A cabinet power supply sits in a U-shaped earthed chassis. This part closes its front, top and bottom. Datum: chassis back (depth d), underside (z), mid-width (y); mm.

- Chassis: 40 wide, walls 1.52. Side edges at z 0.96 and 124.24; front edges at d 112.5 at mid-height, 111.3 at 20 from it, 106.5 beyond 47.
- Countersunk M3 holes in the sides: d 108, z 53.9 and d 95.7, z 5 at y −20; d 96.6, z 120.2 at y +20. M3 thread in the back at z 119.8.
- Behind the back, z 9 to 90 is taken.
- Terminal turrets, 6.8 high, centred on y 2.2: z 116.2, 25.8 wide; z 9, 23.3 wide. Wires enter above and below at d 96.6, over 24.6 and 20.7.
- Trimmer: y −8.2, z 91. Lamp, 3 across: y 14.2, z 103.2.
- Rising air removes 17 W; no finger enters.
- 200,000 a year.

One strip can wrap the bottom, front and top, so I fold the part from 0.76 mm galvanised steel in a progressive die, which 200,000 a year pays for. Its edges cover those of the chassis with a 0.2 mm seam.

Air passes through 58 hexagons at each end, 6.2 mm across flats: 58 × 33.3 = 1,930 mm². At a pitch of 7.2 mm the webs are 1.0 mm, wider than the sheet is thick, so they survive piercing.

Three tabs lie inside the chassis sides and take the countersunk screws. Plain sheet would hold 1.5 turns of M3, so each hole has an extruded collar that makes 1.61 mm, or three turns. Reliefs of 0.8 mm beside the tabs keep the folds from tearing.

Rear flanges 8.5 mm high lap the back; the upper one takes the rear screw. The wire windows are 9.2 mm wide, too narrow for a 12 mm finger.

The part in CadQuery (millimetres):

```python
"""Cover."""

import math
import cadquery as cq

WIDTH, HEIGHT, DEPTH = 40, 125.2, 113.5
WALL = 1.52
COVER_T = 0.76
BOW, CROWN_HALF, CROWN_ANGLE, BOW_ANGLE = 6, 20, 3.5, 10
BOW_RADII = [20, 90, 50, 90, 20]
FRONT = BOW - DEPTH
LAP = 8.5
LAP_W = 37
LAP_NECK = (2, 5)
VENT_AF, VENT_PITCH, VENT_ROWS, VENT_FIRST = 6.2, 7.2, 13, -8.5
SMALL_VENT_AF, SMALL_VENTS = 4.2, [(-100, -14.4), (-93.5, -14.4)]
WIRE_WINDOW_X, WIRE_WINDOW_W = -96.6, 9.2
TAB_W, TAB_L, TAB_R, TAB_RELIEF, TAB_X, TAB_HOLE = 9, 9.5, 0.61, 0.8, -95.7, 5
FRONT_TAB_DROP = 9
REAR_SCREW_Z = 119.8
M3 = 3
M3_CLEAR = 3.4
COVER_COLLAR = 0.85
BOARD_T = 1.6
BOARD_Y = -15.1
BOARD_TOP = BOARD_Y + BOARD_T
TRIMMER_AT, TRIMMER_AXIS, TRIMMER_HOLE = (100, 91), 5.3, 4.5
LED_AT = (-12, -13)
LED_HOLE = 3.8
POLE_Y, POLE_INSET = 2.2, 9
OUT_POLES, OUT_PITCH = 4, 6.35
IN_POLES, IN_PITCH = 3, 7.62
BLOCK_END = 0.4
TURRET_W = 6.8


def strip(plane, points, thickness, radii):
    """Section of a bent strip: metal lies left of the points; radii are the inner ones."""
    corners = [cq.Vector(*p) for p in points]
    radii = radii if isinstance(radii, list) else [radii] * (len(corners) - 2)
    outer = [(b - a).cross(c - b).z > 0 for a, b, c in zip(corners, corners[1:], corners[2:])]
    left = [cq.Vector(0, 0, 1).cross((b - a).normalized()) for a, b in zip(corners, corners[1:])]
    mitres = [(a + b) * (1 / (1 + a.dot(b))) for a, b in zip(left[:1] + left, left + left[-1:])]
    other = [p + m * thickness for p, m in zip(corners, mitres)]
    near = [0, *[r + thickness * o for r, o in zip(radii, outer)], 0]
    far = [0, *[r + thickness * (not o) for r, o in zip(radii, outer)], 0]
    rim = [*zip(corners, near), *list(zip(other, far))[::-1]]

    section = cq.Workplane(plane).moveTo(*points[0])
    for (a, _), (b, radius), (c, _) in zip(rim, rim[1:], rim[2:] + rim[:1]):
        if radius == 0:
            section = section.lineTo(b.x, b.y)
            continue
        reach = radius * math.tan((b - a).getAngle(c - b) / 2)
        start = b - (b - a).normalized() * reach
        end = b + (c - b).normalized() * reach
        section = section.lineTo(start.x, start.y).tangentArcPoint((end.x, end.y), relative=False)
    return section.close()


def bow(inset=0):
    """Corners (x, z) of the bowed front, from the top down."""
    drop = CROWN_HALF * math.tan(math.radians(CROWN_ANGLE))
    foot = CROWN_HALF + (BOW - drop) / math.tan(math.radians(BOW_ANGLE))
    half = [(BOW, foot), (drop, CROWN_HALF)]
    return [(inset - DEPTH + x, HEIGHT / 2 + z) for x, z in [*half, (0, 0), *[(x, -z) for x, z in half[::-1]]]]


def block_length(poles, pitch):
    return poles * pitch + 2 * BLOCK_END


def pole_places(poles, pitch):
    return [(k - (poles - 1) / 2) * pitch for k in range(poles)]


CROWN = cq.Location((-DEPTH, 0, HEIGHT / 2), (0, 1, 0), -CROWN_ANGLE)
TABS = [
    cq.Plane(CROWN * cq.Location(cq.Plane((0, -WIDTH / 2, -FRONT_TAB_DROP), (0, -1, 0), (0, 0, 1)))),
    cq.Plane((TAB_X, -WIDTH / 2, 0), (0, -1, 0), (-1, 0, 0)),
    cq.Plane((WIRE_WINDOW_X, WIDTH / 2, HEIGHT), (0, 1, 0), (-1, 0, 0)),
]
COVER_SCREWS = [cq.Location(tab) * cq.Location((0, TAB_HOLE, 0), (0, 1, 0), 90) for tab in TABS]


def vent_places():
    step = VENT_PITCH * math.cos(math.radians(30))
    return [(VENT_FIRST - row * step, y) for row in range(VENT_ROWS) for y in pole_places(4 + row % 2, VENT_PITCH)]


t = COVER_T
path = [(t, HEIGHT - LAP), (t, HEIGHT), (FRONT, HEIGHT), *bow(), (FRONT, 0), (t, 0), (t, LAP)]
ends = [(HEIGHT - t, HEIGHT - POLE_INSET, block_length(OUT_POLES, OUT_PITCH)), (0, POLE_INSET, block_length(IN_POLES, IN_PITCH))]
cover = strip("XZ", path, t, [t, t, *BOW_RADII, t, t]).extrude(WIDTH / 2, both=True)

# the rear flanges are narrower than the case
notch = (
    cq.Workplane("XY")
    .polyline([(2, LAP_W / 2), (2, WIDTH / 2), (-LAP_NECK[1], WIDTH / 2), (-LAP_NECK[0], LAP_W / 2)])
    .close()
    .extrude(HEIGHT)
    .edges(cq.selectors.NearestToPointSelector((-LAP_NECK[0], LAP_W / 2, HEIGHT / 2)))
    .fillet(1)
)
cover = cover.cut(notch).cut(notch.mirror("XZ"))
cover = (
    cover.edges("|X")
    .edges(cq.selectors.BoxSelector((0, -WIDTH, LAP - 1), (t, WIDTH, HEIGHT - LAP + 1)))
    .fillet(1)
)

# tapped tabs inside the chassis sides
root = WALL + t + TAB_R + 0.05
for tab in TABS:
    cover = cover.cut(cq.Workplane(tab).box(2 * root, 4 * t, TAB_W + 2 * TAB_RELIEF))
    cover = cover.union(
        strip(tab, [(-root, 0), (-WALL, 0), (-WALL, TAB_L)], t, TAB_R).extrude(TAB_W / 2, both=True)
    )
for screw in COVER_SCREWS:
    seat = cq.Plane(screw * cq.Location((0, 0, -WALL)))
    cover = cover.union(cq.Workplane(seat).circle((M3 + t) / 2).extrude(-(t + COVER_COLLAR)))
    cover = cover.cut(cq.Workplane(seat).circle(M3 / 2).extrude(-(t + COVER_COLLAR)))
cover = cover.cut(cq.Workplane("YZ").center(0, REAR_SCREW_Z).circle(M3_CLEAR / 2).extrude(t))

# slots for the terminals' screw turrets, trimmer and LED holes
front = cq.Workplane("YZ", origin=(-DEPTH, 0, 0))
for _, pole, length in ends:
    cover = cover.cut(
        front.center(POLE_Y, pole)
        .rect(length + 0.6, TURRET_W + 0.8)
        .extrude(BOW + t)
        .edges("|X")
        .fillet(0.3)
    )
cover = cover.cut(
    cq.Workplane("YZ", origin=(-DEPTH, 0, 0))
    .center(BOARD_TOP + TRIMMER_AXIS, TRIMMER_AT[1])
    .circle(TRIMMER_HOLE / 2)
    .extrude(BOW + t)
)
cover = cover.cut(
    cq.Workplane("YZ", origin=(-DEPTH, 0, 0))
    .center(POLE_Y - LED_AT[0], HEIGHT - POLE_INSET + LED_AT[1])
    .circle(LED_HOLE / 2)
    .extrude(BOW + t)
)

# vents and wire windows
for face, _, length in ends:
    cover = cover.cut(
        cq.Workplane("XY", origin=(WIRE_WINDOW_X, POLE_Y, face))
        .rect(WIRE_WINDOW_W, length)
        .extrude(t)
        .edges("|Z")
        .fillet(0.3)
    )
    cover = cover.cut(
        cq.Workplane("XY", origin=(0, 0, face))
        .pushPoints(vent_places())
        .polygon(6, VENT_AF / math.cos(math.radians(30)))
        .extrude(t)
    )
cover = cover.cut(
    cq.Workplane("XY", origin=(0, 0, HEIGHT - t))
    .pushPoints(SMALL_VENTS)
    .polygon(6, SMALL_VENT_AF / math.cos(math.radians(30)))
    .extrude(t)
)

result = cover
```
